Where a ceiling fan's 20 mm rod enters its housing, a loose cover has to hide the joint and the housing's four screws, and slide up the rod for service. Measured from the flat top of the housing, on which it stands and which is flat to a radius of 37 mm, it must clear a 29 mm coupling that is 37 mm high, a cross pin 20 mm up that reaches 20.7 mm from the axis, a set screw 31 mm up that reaches 18 mm, and screw heads 2.4 mm high that reach 31.9 mm. It carries only its own weight in a dry room, may be at most 60 mm high so that the housing can be lifted beneath it, should match visible brushed metal, and is needed 30,000 times a year.

Nothing loads this cover, so thin sheet is enough: 0.6 mm DC01 steel, deep-drawn, trimmed, pierced, brushed and nickel-plated.

The mouth is 70 mm across. That leaves 2.5 mm round the screw heads inside and stays on the housing's flat. A short straight skirt rises from it, and the wall then narrows towards the top, where the joint needs less room. Corner radii of 15 and 10 mm are easy to draw in this gauge.

At 43 mm high, the cover's top clears the coupling by 5.4 mm and stays well under the 60 mm limit. The 21 mm hole leaves 0.5 mm all round the rod, so the cover slides up freely yet stays centred. It needs no fastener, as its weight keeps it down.

The part in CadQuery (millimetres):

```python
"""Coupling cover, drawn upside down: its top lies on z = 0, and the mouth that stands on the housing is at z = 43."""

import cadquery as cq

THIN = 0.6
COUPLING_COVER = [(0, 0), (26, 0, 10), (35, 26, 15), (35, 43)]
COVER_HOLE = 21


def cup(corners, wall):
    """A turned cup through corners (u, v), rounded where a radius follows."""
    points = [corner[:2] for corner in corners] + [(0, corners[-1][1])]
    body = cq.Workplane("XZ").polyline(points).close().revolve(360, (0, 0, 0), (0, 1, 0))
    for u, v, *radius in corners:
        if radius:
            # a full circle's centre lies on the axis
            rim = cq.selectors.NearestToPointSelector((0, 0, v))
            body = body.edges(rim).fillet(radius[0])
    return body.faces(">Z").shell(-wall)


cover = (
    cup(COUPLING_COVER, THIN)
    .faces("<Z")
    .workplane(origin=(0, 0, 0))
    .hole(COVER_HOLE)
)

result = cover
```
